- Job: carries one long edge of a rack shelf on which two welding power sources stand.
- Neighbours: two upright legs, 40 mm square, with 760 mm between their facing sides. The shelf, 8 mm thick and 35 kg, lies on top.
- Load on each rail: half of each 52 kg source, set 190 mm to either side of the middle, and half of the shelf.
- Below the shelf stand two coolers that are pulled out at the rack's ends. The legs' outer faces are 640 mm apart across the rack, and the coolers need 536 mm of that, centred.
- Joined for good to legs and shelf, then painted.
- 60 a year.

The rail is a beam of 760 mm with two loads of 255 N, each 190 mm from an end. They make 48 N m, and the shelf adds 16 N m. A 20 by 30 by 2 mm tube set on edge has a section modulus of about 1,290 mm³, so the stress is 50 MPa and the sag about 1 mm.

On edge it is also narrow. Flush with the legs' outer faces, the two rails leave 600 mm between them, and a cooler of 536 mm passes. The rails run lengthwise only, so the rack's ends stay open.

It is S235 tube, sawn to length. The legs close both ends when it is welded, so a 6 mm hole in one side lets the hot air out.

CAD program (build123d, mm):

```python
"""Rack rail."""

from types import SimpleNamespace as Sizes
from build123d import *

RACK = Sizes(x=-60, y=1060, w=840, long=640, leg=40, top=650, t=8)
STEEL = "mild steel S235"
WHITE = "#e6e5e0 paint"
RIGHT = Location(Plane((0, 0, 0), (0, 1, 0), (1, 0, 0)))
UP = Location()
CUT = Mode.SUBTRACT


def plate(w, h, t, r=0, at=(0, 0), face=UP, mode=Mode.ADD):
    with BuildSketch(Plane(face)) as sketch:
        with Locations(at):
            RectangleRounded(w, h, r) if r else Rectangle(w, h)
    extrude(sketch.sketch, t, dir=Plane(face).z_dir, mode=mode)


def disc(d, z0, z1, at=((0, 0),), face=UP, mode=Mode.ADD):
    with Locations(*[face * Pos(x, y, (z0 + z1) / 2) for x, y in at]):
        Cylinder(d / 2, abs(z1 - z0), mode=mode)


def box_tube(w, h, wall, long):
    """Cold-formed hollow section, EN 10219, along z."""
    plate(w, h, long, 2 * wall)
    plate(w - 2 * wall, h - 2 * wall, long, wall, mode=CUT)


def holes(d, at=((0, 0),), face=UP, depth=None):
    if depth:
        return disc(d, -depth, 0, at, face, CUT)
    with Locations(*[face * Pos(x, y) for x, y in at]):
        Hole(d / 2)


PIECES = {}


def title(make):
    words = [w.upper().replace("X", "x") if any(c.isdigit() for c in w) else w for w in make.__name__.split("_")[1:]]
    return " ".join([words[0].capitalize(), *words[1:]])


def listed(**entry):
    def enter(make):
        PIECES[title(make)] = entry if "bought" in entry else {"folder": make.__name__[5:], **entry}
        return make
    return enter


def made(material, finish):
    return listed(material=material, finish=finish)


@made(STEEL, WHITE)
def make_rack_rail():
    with BuildPart() as p:
        box_tube(20, 30, 2, RACK.w - 2 * RACK.leg)
        holes(6, face=Pos(10, 0, 40) * RIGHT, depth=3)  # vent
    return p.part


result = make_rack_rail()
```
